Parts being washed lie on a removable tray top inside a basin, above the bath's floor.

- Basin at this height: 603 x 447 mm inside, corner radius 27.5 mm. The top must lift out by hand without scraping. The lid's hinges overhang its rear corners by about 12 mm, some 33 mm above it, so it is tilted up by the front knob and drawn forward from under them before it is lifted out.
- It rests on six steel rails, each 22 mm wide and 390 mm long, running front to back at 104 mm pitch about the centre.
- Two lifting knobs are held by M6 screws from below, on the middle line, 178.5 mm in front of and behind the centre.
- Load: 300 N of parts, resting on a patch 200 mm wide or more.
- Cleaner drains through it, and rises through it when the bath fills. Small parts over 6 mm must not drop through.
- Water-based cleaner, and metal parts dragged across it.
- Yearly quantity: 3,000.

Perforated sheet gives a smooth surface for sliding parts and lets the cleaner through everywhere except over the rails, which cover about two rows of holes each. I use steel DC01, 1.5 mm, zinc plated once the rails are welded on.

The outline is 599 x 443 mm with 25.5 mm corners, 2 mm clear of the basin on each side.

The holes are 5 mm, small enough to keep a 6 mm part on top, at 10.5 mm pitch in 55 rows by 41. Webs of 5.5 mm are over three times the sheet's thickness, so a cluster punch leaves the sheet flat. Two of the holes are opened to 6.6 mm for the knob screws. Their places fall on the pitch: 17 x 10.5 = 178.5 mm.

Between rails the sheet spans 104 − 22 = 82 mm. With 300 N on a 200 mm width, and 52% of the metal left along a row of holes, the stress is 300 x 82 / 8 / 39 = 79 MPa. A heavy part standing on one corner can still dent it.

The part in build123d (millimetres):

```python
"""Grid."""

from build123d import *

GRID_W = 599
GRID_D = 443
GRID_CORNER = 25.5
GRID_T = 1.5
GRID_HOLE, GRID_PITCH, GRID_COUNT = 5, 10.5, (55, 41)
KNOB_HOLE = 6.6
GRID_KNOB_Y = 17 * GRID_PITCH

with BuildSketch() as plan:
    RectangleRounded(GRID_W, GRID_D, GRID_CORNER)
knobs = [Vector(0, y) for y in (-GRID_KNOB_Y, GRID_KNOB_Y)]
holes = [Wire.make_circle((KNOB_HOLE if p.position in knobs else GRID_HOLE) / 2, Plane(p.position)) for p in GridLocations(GRID_PITCH, GRID_PITCH, *GRID_COUNT)]

result = Solid.extrude(Face(plan.wire(), holes), (0, 0, GRID_T))
```
